Design the fixed base under a sack-stacking robot's turning arm. Datum: underside z = 0, on the waist axis.

- Stand: M20 threads at x ±265 and ±370, y ±420; 16 mm pins at (317, 420) and (-317, -420).
- Reducer's fixed ring: 340 across, face at z 340, twelve M16 threads on 270, clocking pin 135 out on +x. Three 26 mm bores on 200, one of them on -x, bring the reducer's grease down to this face: it must stay in, and drain through the base.
- Cable tube from below: 104 across, flange at z 310, four M6 on 136.
- Connector panel: 416 x 294 in plane y -540, centred at z 151, eight M6 screws at x ±66 and ±197, z 13 and 289; its leads must reach the open underside without dust following.
- Waist stop: dog on a 25 mm shoulder screw at (0, -495), face z 318; two buffers at z 310, M20 screws at (±177, -381) and (±187, -336), 200 kN each.
- Forks: 120 x 50, 644 apart.

A peg sweeps radius 245 to 295 down to z 318. The reducer's case, 382 across, turns above z 354, and the rest of the turning arm above z 370. Tilting moment: 28 kN m. Yearly: 120.

The base has to join a wide bolt pattern to a 340 mm ring and also house connectors, so I make it one hollow ductile iron sand casting. At 120 a year the pattern pays, and the stop's bosses and the connector box come with it.

The body tapers from the foot to the roof, with 10 mm walls, a 22 mm roof and a 35 mm foot. The neck is 460 across, which leaves the peg 14 mm at the neck's slightly wider foot. Its 30 mm plate takes the ring's screws from below.

A cast wall closes the connector box off from the underside, and leads pass it through a sealed frame. The buffers' threads end blind in bosses. Recesses behind the foot's bolts give a spanner room, and 130 x 62 windows in both long sides take the forks.

The foot, the ring's seat and the dog's face are milled; other surfaces stay mostly as cast.

CAD program (CadQuery, mm):

```python
"""Base."""

import math
import cadquery as cq

OVERRUN = 0.5  # degrees past a limit at which the peg meets a spare buffer
DRAFT, STOCK, LEAD = 1.5, 4, 1  # of castings: degrees, machining stock, lead-in of seats
PITCH = {3: 0.5, 6: 1, 16: 2, 20: 2.5}
CLEAR = {16: 17.5, 20: 22}
CORD, GROOVE_WIDE, GROOVE_DEEP = 2.5, 3, 2  # O-rings are squeezed 20% and fill 82% of their grooves
TOOLING = 8.5
MARK_SCREWS = [(-10, 0), (10, 0)]
FOOT_X, FOOT_Y, FOOT_T, FOOT_CORNER = 475, 480, 35, 110
BASE_LOW, BASE_TOP, BASE_HIGH, BASE_WALL, BASE_CORNER = (458, 374), (395, 340), 310, 10, 50  # half sizes
NECK, NECK_TOP, NECK_CUP, NECK_SEAT, NECK_FLOOR = 460, 365, 396, 340, 310
BASE_ROOF, BOX_BACK = 22, 335  # a wall shuts the connector box off from the open base
LEDGE_Z, LEDGE_Y, LEDGE_T, CONDUIT_X, CLEAT_X = 100, -295, 12, 0, -105  # behind that wall the conduit and the motors' leads are clamped under a ledge
ENTRY, ENTRY_X, ENTRY_RIM = (202, 78), -61, 15  # the frame that seals them into the wall
REBATE = (13, 5.8)
FORK_X, FORK_Z, FORK_W, FORK_H = 322, 236, 130, 62
BOX_W, BOX_HIGH, BOX_FRONT, BOX_RIM = 420, 302, 540, 26
FOOT_BOLTS = [(sx * x, sy * 420) for x in (265, 370) for sx in (-1, 1) for sy in (-1, 1)]
FOOT_DOWELS = [(317, 420), (-317, -420)]
FOOT_HOLE = 16.1
NICHE_Y, NICHE_TOP, NICHE_R = 348, 184, 24  # the recesses behind the bolts
MARK_POST, OUTLET_Z, CARRIER_RING = (301, 337), 326, 235  # the zero mark's post, the waist's grease outlet, the O-ring under its carrier
STOP_BLOCK, STOP_PITCH, NOSE_T = (44, 90, 40), 46, 8
CRUSH_TUBE = (90, 70, 40)
PEG = 50
PEG_R = 270
DOG_AT = (0, -495)
DOG_HALF = 25
DOG_T = 24
DOG_PIN = (25, 50, 20, 27)
DOG_SWING = 13.5
DOG_PAD = 175
DOG_BOSS, DOG_PLAY = (70, 8), 0.4  # the dog is ground on both sides, and lies on a boss that is faced with its pin's seat
SPARE_LIMITS, SPARE_R, SPARE_LEAD = (60, 90, 120), 275, 30  # to narrow the swing to these, a buffer is screwed square across the peg's way
CLEAT_SCREWS = [(-50, 0), (50, 0)]
CLAMP_HIGH = 54
CLAMP_PITCH = 60
CARRIER, HOLLOW, CARRIER_DOWEL = 340, 104, 135  # of the waist's reducer: diameters, and the dowel's distance from the axis
MOTOR_RING = 128
CRANK_BORES = (200, 3, 26)
CLOCK_SHANK = (6, 9)
MIDDLE = [(0, 0)]


def polar(r, degrees):
    return r * math.cos(math.radians(degrees)), r * math.sin(math.radians(degrees))


def circle(pcd, count, start=0):
    return [polar(pcd / 2, start + 360 * k / count) for k in range(count)]


def corners(x, y):
    return [(sx * x, sy * y) for sx, sy in ((1, 1), (-1, 1), (-1, -1), (1, -1))]


def face(origin, out, x=(1, 0, 0)):
    """The plane of a face that looks toward `out`."""
    return cq.Plane(origin=origin, xDir=x, normal=out)


def above(z, at=(0, 0)):
    return face((*at, z), (0, 0, 1))


def below(z, at=(0, 0)):
    return face((*at, z), (0, 0, -1))


def lathed(*profile):
    """The solid that a closed run of (diameter, z) sweeps about z."""
    return cq.Workplane("XZ").polyline([(d / 2, z) for d, z in profile]).close().revolve(360, (0, 0, 0), (0, 1, 0))


def bores(on, at, d, depth):
    """Equal holes, seats or spot faces, which run from a face into the metal."""
    return cq.Workplane(on).pushPoints(at).circle(d / 2).extrude(-depth)


def tapped(on, at, d, depth):
    """Blind threads, with their core drillings."""
    return bores(on, at, d, depth).pushPoints(at).circle((d - PITCH[d]) / 2).extrude(-depth - 3 * PITCH[d])


def faced(on, d, at=MIDDLE, stock=STOCK):
    """The stock that is milled off a cast face."""
    return cq.Workplane(on).pushPoints(at).circle(d / 2).extrude(stock)


def face_groove(on, inside):
    """An O-ring's groove, which runs from a face into the metal."""
    outer, inner = inside + CORD + GROOVE_WIDE, inside + CORD - GROOVE_WIDE
    return cq.Workplane(on).circle(outer / 2).circle(inner / 2).extrude(-GROOVE_DEEP)


def oblong(x0, x1, y0, y1, r):
    """A rectangle with round corners."""
    return cq.Sketch().push([((x0 + x1) / 2, (y0 + y1) / 2)]).rect(x1 - x0, y1 - y0).reset().vertices().fillet(r)


def block(x0, x1, y0, y1, z0, z1):
    return cq.Workplane(origin=(x0, y0, z0)).box(x1 - x0, y1 - y0, z1 - z0, centered=False)


def prism(outline, on, z0, z1, taper=0):
    """An outline drawn on a plane and run from z0 to z1 along its normal."""
    return cq.Workplane(on).workplane(offset=z0).placeSketch(outline).extrude(z1 - z0, taper=taper)


def shift(x, y):
    return cq.Location((x, y, 0))


def turn(degrees):
    return cq.Location((0, 0, 0), (0, 0, 1), degrees)


PRINT = 40  # cores run so far out of the metal
PANEL = face((0, -BOX_FRONT, BOX_HIGH / 2), (0, -1, 0))
PANEL_SCREWS = [(x, y * (BOX_HIGH - BOX_RIM) / 2) for x in (-197, -66, 66, 197) for y in (-1, 1)]
ENTRY_FACE = face((ENTRY_X, -BOX_BACK, LEDGE_Z - CLAMP_HIGH / 2), (0, -1, 0))
ENTRY_SCREWS = corners((ENTRY[0] - ENTRY_RIM) / 2, (ENTRY[1] - ENTRY_RIM) / 2)
CLAMP_SCREWS = [(-CLAMP_PITCH / 2, 0), (CLAMP_PITCH / 2, 0)]
BLOCK_SCREWS, BLOCK_START = [(STOP_BLOCK[0] / 2, side * STOP_PITCH / 2) for side in (-1, 1)], NOSE_T + CRUSH_TUBE[0]
BUFFERS = [shift(*DOG_AT) * turn(-side * DOG_SWING) * shift(side * DOG_HALF, DOG_PAD) * turn(90 - 90 * side) for side in (1, -1)]
SPARE_TURN = math.degrees(math.asin((PEG / 2 + SPARE_LEAD) / PEG_R))
SPARE_BUFFERS = [
    turn(-side * (limit + OVERRUN + SPARE_TURN)) * shift(-side * SPARE_LEAD, SPARE_R) * turn(90 - 90 * side)
    for side in (1, -1)
    for limit in SPARE_LIMITS
]


def buffer_screws(buffers):
    return [(place * shift(BLOCK_START + x, y)).toTuple()[0][:2] for place in buffers for x, y in BLOCK_SCREWS]


STOP_SCREWS, SPARE_STOPS = buffer_screws(BUFFERS), buffer_screws(SPARE_BUFFERS)
STOP_DEEP, PIN_DEEP = 30, DOG_PIN[3] + 4
DOG_TOP, DOG_SEAT = BASE_HIGH + DOG_BOSS[1], DOG_PIN[1] - DOG_T - DOG_PLAY
DOG_FACE = above(DOG_TOP, DOG_AT)
TUBE_SCREWS, TUBE_CORE = circle(136, 4, 45), HOLLOW - 2 * STOCK
CARRIER_SCREWS = circle(270, 12, 15)
OUTLET = face((-NECK / 2 - 1, 0, OUTLET_Z), (-1, 0, 0), (0, 1, 0))
BASE_CUTS = {
    "foot": bores(below(-STOCK), MIDDLE, 3 * FOOT_Y, STOCK),
    "carrier pilot": lathed((0, NECK_SEAT + 5), (CARRIER + 2 * LEAD, NECK_SEAT + 5), (CARRIER, NECK_SEAT + 5 - LEAD), (CARRIER, NECK_SEAT), (0, NECK_SEAT)),
    "tube face": faced(below(NECK_FLOOR), 164),
    "tube bore": lathed((0, NECK_FLOOR), (HOLLOW + 2 * LEAD, NECK_FLOOR), (HOLLOW, NECK_FLOOR + LEAD), (HOLLOW, NECK_SEAT), (0, NECK_SEAT)),
    "tube screws": tapped(below(NECK_FLOOR), TUBE_SCREWS, 6, 14),
    "carrier holes": bores(below(NECK_FLOOR), CARRIER_SCREWS, CLEAR[16], NECK_SEAT - NECK_FLOOR),
    "carrier spots": faced(below(NECK_FLOOR), 28, CARRIER_SCREWS),
    "bolt holes": bores(above(FOOT_T), FOOT_BOLTS, CLEAR[20], FOOT_T),
    "bolt spots": faced(above(FOOT_T), 40, FOOT_BOLTS, 2),
    "panel screws": tapped(PANEL, PANEL_SCREWS, 6, 11),
    "entry screws": tapped(ENTRY_FACE, ENTRY_SCREWS, 6, BASE_WALL + 2),
    "clamp screws": bores(below(LEDGE_Z, (CONDUIT_X, LEDGE_Y)), CLAMP_SCREWS, 6, LEDGE_T),
    "cleat screws": bores(below(LEDGE_Z, (CLEAT_X, LEDGE_Y)), CLEAT_SCREWS, 6, LEDGE_T),
    "dowels": bores(above(FOOT_T + 2), FOOT_DOWELS, FOOT_HOLE, FOOT_T + 2),
    "carrier dowel": bores(above(NECK_SEAT), [(CARRIER_DOWEL, 0)], CLOCK_SHANK[0], NECK_SEAT - NECK_FLOOR + STOCK),
    "inner groove": face_groove(above(NECK_SEAT), MOTOR_RING),
    "outer groove": face_groove(above(NECK_SEAT), CARRIER_RING),
    "sump": bores(above(NECK_SEAT), [(-CRANK_BORES[0] / 2, 0)], 24, NECK_SEAT - OUTLET_Z + 8),
    "outlet way": bores(OUTLET, MIDDLE, 16 - PITCH[16], (NECK - CRANK_BORES[0]) / 2),
    "outlet": bores(OUTLET, MIDDLE, 16, 20),
    "block screws": tapped(above(BASE_HIGH), STOP_SCREWS, 20, STOP_DEEP),
    "spare stops": bores(above(BASE_HIGH), SPARE_STOPS, 20, BASE_ROOF + 1),
    "dog face": faced(DOG_FACE, DOG_BOSS[0] + 4),
    "dog seat": bores(DOG_FACE, MIDDLE, DOG_PIN[0], DOG_SEAT),
    "dog pin": tapped(above(DOG_TOP - DOG_SEAT, DOG_AT), MIDDLE, DOG_PIN[2], PIN_DEEP),
    "mark": tapped(above(NECK_TOP - 1, (0, MARK_POST[1] - 13)), MARK_SCREWS, 3, 8),
    "tooling": bores(above(BASE_HIGH), corners(300, 230), TOOLING, BASE_ROOF + 1),
}


def pyramid(inset, z0, z1, edge):
    """The base's tapered body, or the room inside it."""
    def outline(z):
        x, y = (low + (top - low) * z / BASE_HIGH - inset for low, top in zip(BASE_LOW, BASE_TOP))
        return oblong(-x, x, -y, y, BASE_CORNER - inset).moved(cq.Location((0, 0, z)))
    return cq.Workplane().placeSketch(outline(z0), outline(z1)).loft(ruled=True).faces(">Z").edges().fillet(edge)


def niches(wall=0):
    """The recesses behind the foot's bolts, or with `wall` the metal round them."""
    half = FORK_W / 2 - 4 + wall
    return (
        block(FORK_X - half, FORK_X + half, NICHE_Y - wall, BASE_LOW[1], FOOT_T + 4 - wall, NICHE_TOP + wall)
        .edges("|Y and >Z").fillet(NICHE_R + wall)
        .edges("|Y and <Z").fillet(4)
        .mirror("YZ", union=True)
        .mirror("XZ", union=True)
    )


def base_casting():
    x, y, cut, root = FOOT_X - 20, FOOT_Y - 20, FOOT_CORNER - 12, BASE_HIGH - 14
    foot = [(x - cut, -y), (x, cut - y), (x, y - cut), (x - cut, y), (cut - x, y), (-x, y - cut), (-x, cut - y), (cut - x, -y)]
    body = (
        cq.Workplane(origin=(0, 0, -STOCK)).polyline(foot).close().offset2D(20)
        .extrude(FOOT_T + 2 + STOCK, taper=DRAFT)
        .faces(">Z").edges().fillet(5)
    )
    deck = prism(oblong(-BOX_W / 2 + 2, BOX_W / 2 - 2, -430, -300, 12), "XY", root, BASE_HIGH, DRAFT)  # deck of the waist stop
    boss = cq.Workplane(above(root, DOG_AT)).circle(DOG_BOSS[0] / 2).extrude(DOG_TOP + STOCK - root, taper=DRAFT)
    post = prism(oblong(-24, 24, *MARK_POST, 5), "XY", root, NECK_TOP - 1, DRAFT)
    box = (
        prism(oblong(-BOX_W / 2 - 8, BOX_W / 2 + 8, -BOX_FRONT - 40, -300, 20), "XY", -STOCK, BOX_HIGH, DRAFT)
        .faces(">Z").edges().fillet(8)
        .intersect(block(-BOX_W, BOX_W, -BOX_FRONT, 0, -STOCK, BASE_HIGH))
    )
    neck = lathed((0, 300), (NECK + 8, 300), (NECK + 8, BASE_HIGH), (NECK + 2, BASE_HIGH + 3), (NECK, NECK_TOP - 3), (NECK - 6, NECK_TOP),
                  (NECK_CUP + 2, NECK_TOP), (NECK_CUP, NECK_SEAT + 5), (0, NECK_SEAT + 5))
    return body.union(pyramid(0, 0, BASE_HIGH, 14)).cut(niches()).union(deck).union(boss).union(post).union(box).union(neck)


def box_mouth(inset):
    """The middle line of the panel's gasket, drawn in by `inset`."""
    x, y = BOX_W / 2 - BOX_RIM - inset, BOX_HIGH / 2 - BOX_RIM - inset
    return oblong(-x, x, -y, y, 28 - inset)


def base_room():
    roof, half = BASE_HIGH - BASE_ROOF, BOX_W / 2
    long, high = (size / 2 - ENTRY_RIM for size in ENTRY)
    room = (
        pyramid(BASE_WALL, -PRINT, roof, 6)
        .cut(niches(BASE_WALL))
        .cut(block(-half - 8, half + 8, -BOX_FRONT, BASE_WALL - BOX_BACK, -STOCK, BASE_HIGH))
        .cut(prism(oblong(CLEAT_X - 65, CONDUIT_X + 45, -BOX_BACK, LEDGE_Y + 20, 6), "XY", LEDGE_Z, LEDGE_Z + LEDGE_T))
        .union(prism(oblong(BASE_WALL - half, half - BASE_WALL, 12 - BOX_HIGH / 2, BOX_HIGH / 2 - BASE_ROOF + 2, 36), PANEL, BOX_BACK - BOX_FRONT, -BOX_RIM))
        # bosses keep the stop's threads blind
        .cut(bores(above(BASE_HIGH), STOP_SCREWS, 2.2 * 20, STOP_DEEP + 18))
        .cut(bores(above(BASE_HIGH, DOG_AT), MIDDLE, 2.2 * DOG_PIN[2], BASE_HIGH - DOG_TOP + DOG_SEAT + PIN_DEEP + 18))
    )
    for inset, deep in ((REBATE[0] / 2, BOX_RIM + 1), (-REBATE[0] / 2, REBATE[1])):
        room = room.union(prism(box_mouth(inset), PANEL, -deep, PRINT))
    room = room.union(prism(oblong(-long, long, -high, high, 8), ENTRY_FACE, -BASE_WALL - 1, 1))
    for x in (-FORK_X, FORK_X):
        room = room.union(prism(oblong(x - FORK_W / 2, x + FORK_W / 2, FORK_Z - FORK_H / 2, FORK_Z + FORK_H / 2, 8), "XZ", -BASE_LOW[1], BASE_LOW[1]))
    return room.union(lathed((0, roof - 1), (NECK - 70, roof - 1), (NECK - 120, NECK_FLOOR - STOCK), (TUBE_CORE, NECK_FLOOR - STOCK), (TUBE_CORE, NECK_TOP + 20), (0, NECK_TOP + 20)))


result = base_casting().cut(base_room())
for cutter in BASE_CUTS.values():
    result = result.cut(cutter)
```
